This piece carries customers' fixtures, up to 80 N, on a moving saddle, and it must bridge a fixed cover on the way. Take the table's centre and the top of the saddle's wings as datum. The wings end at ±62.95 across, are 8 thick, and run from −65 to +35 along the travel. Their edges have M3 threads at −45, −15 and +15, 3 below the top. The cover is 118 wide, from 1.5 to 11.5 high. The deck lies 10 below the datum. A sheet flange covers its rear edge, with its top 7.7 below the datum, and the table runs 3 over it at the rear end of the travel. A dispensing needle comes down to 18.5 at its lowest and should just reach the table there. Fixtures bolt on with four M4 screws, 131 across by 65 along. Glue gets wiped off by hand. Yearly need: 400.

A bridge with the same section all along suits an extrusion, here 6063-T6, sawn to 132 mm. It is 140 wide, just enough to put the M4 fixture threads at ±65.5 into the legs, where they find 10 mm of depth.

The field is 4.5 mm thick with its top at 18.5, and clears the cover by 2.5. Beside it, strips 1.5 mm higher carry the fixture largely over the legs, so the load hardly bends the field. Even 80 N at its middle would give about 0.04 mm.

Inside each leg a milled step rests on the saddle's wing, and three M3 screws go in from the side with their heads sunk. That keeps the top free of screws. The legs end 3 mm above the deck, and pass 0.7 mm over the flange at its rear edge, so they can't be made longer. Tumbling takes off the sharp edges before anodising.

The model, in FreeCAD:

```python
"""Table. z is the height above the bench: the brief's datum, the top of the saddle's wings, lies at z = 140."""

import math
import FreeCAD as App
import Part
from FreeCAD import Vector

PITCH = {3: 0.5, 4: 0.7, 5: 0.8, 6: 1.0}
CLEARANCE = {3: 3.4, 4: 4.5, 5: 5.5, 6: 6.6}
COUNTERBORE = {3: 6.0, 4: 7.5, 5: 10.0, 6: 11.0}
LEAD_IN, LINE_DEEP = 0.5, 0.5  # the chamfer at each leg's inner lower edge; the depth of the fine V lines that the die leaves in the field
BAR_TOP = 102
SEAT = 17
BLOCK_H = 13
SADDLE_LOW = SEAT + BLOCK_H
TABLE_HALF = 70
TABLE_L = 132
TABLE_TOP = 160
TABLE_STRIP = 54
TABLE_FIELD = 158.5
TABLE_UNDER = 154
TABLE_LEG, WING_HALF, WING_T, TABLE_HOLES, TABLE_LOW = 60.5, 63, 8, (131, 65), 133
TABLE_BANDS, TABLE_BAND_PITCH, TABLE_BAND_LINES, TABLE_LINE_PITCH = 5, 19.5, 3, 3.5
TABLE_SCREWS = (-30, 0, 30)
TABLE_SCREW_Z = 137
TABLE_BEHIND = 15
DOWN = Vector(0, 0, -1)
BOTH = (-1, 1)


def profile(points):
    """A face through (x, z) corners; a third number rounds that corner."""
    corners = [Vector(p[0], 0, p[1]) for p in points]
    bends = []
    for i, p in enumerate(points):
        corner = corners[i]
        if len(p) == 2:
            bends.append((corner,))
            continue
        radius = p[2]
        before = (corners[i - 1] - corner).normalize()
        after = (corners[(i + 1) % len(corners)] - corner).normalize()
        half_angle = before.getAngle(after) / 2
        reach = radius / math.tan(half_angle)
        middle = corner + (before + after).normalize() * (radius / math.sin(half_angle) - radius)
        bends.append((corner + before * reach, middle, corner + after * reach))
    edges = []
    for i, bend in enumerate(bends):
        edges.append(Part.LineSegment(bends[i - 1][-1], bend[0]).toShape())
        if len(bend) == 3:
            edges.append(Part.Arc(*bend).toShape())
    return Part.Face(Part.Wire(edges))


def symmetric(half):
    return [*half, *((-p[0], *p[1:]) for p in reversed(half))]


def square(across, along):
    return [(a * across / 2, b * along / 2) for a in BOTH for b in BOTH]


def tapped(size, depth, along, points):
    """Cutters for blind tapped holes, each with the deeper hole of its tap drill."""
    drill = size - PITCH[size]
    cutters = []
    for p in points:
        cutters.append(Part.makeCylinder(size / 2, depth, p, along))
        cutters.append(Part.makeCylinder(drill / 2, depth + 2 * PITCH[size], p, along))
    return cutters


def passing(size, depth, along, points, sink):
    """Cutters for counterbored clearance holes."""
    cutters = []
    for p in points:
        cutters.append(Part.makeCylinder(CLEARANCE[size] / 2, depth, p, along))
        cutters.append(Part.makeCylinder(COUNTERBORE[size] / 2, sink, p, along))
    return cutters


TABLE_STEP = BAR_TOP + SADDLE_LOW + WING_T
TABLE_HOLE_TABLE = {
    "jig": tapped(4, 10, DOWN, [Vector(x, y, TABLE_TOP) for x, y in square(*TABLE_HOLES)]),
    **{name: passing(3, TABLE_HALF - WING_HALF, Vector(-s, 0, 0), [Vector(s * TABLE_HALF, y - TABLE_BEHIND, TABLE_SCREW_Z) for y in TABLE_SCREWS], 3.5) for name, s in (("left leg", -1), ("right leg", 1))},
}


def table_section():
    """It bridges the cover; a milled step inside each leg rests on the saddle."""
    mouth = [(WING_HALF + LEAD_IN, TABLE_LOW), (WING_HALF, TABLE_LOW + LEAD_IN)]
    points = symmetric([(TABLE_STRIP - 1.5, TABLE_FIELD), (TABLE_STRIP, TABLE_TOP), (TABLE_HALF, TABLE_TOP, 0.6), (TABLE_HALF, TABLE_LOW, 0.5), *mouth,
                        (WING_HALF, TABLE_STEP), (TABLE_LEG, TABLE_STEP), (TABLE_LEG, TABLE_UNDER, 1)])
    for band in range(TABLE_BANDS):
        for line in range(TABLE_BAND_LINES):
            x = (band - (TABLE_BANDS - 1) / 2) * TABLE_BAND_PITCH + (line - (TABLE_BAND_LINES - 1) / 2) * TABLE_LINE_PITCH
            points += [(x - LINE_DEEP, TABLE_FIELD), (x, TABLE_FIELD - LINE_DEEP), (x + LINE_DEEP, TABLE_FIELD)]
    return profile(points)


section = table_section()
section.translate(Vector(0, -TABLE_L / 2, 0))
part = section.extrude(Vector(0, TABLE_L, 0))
for cutters in TABLE_HOLE_TABLE.values():
    part = part.cut(cutters)

result = part.removeSplitter()
Part.show(result)
```
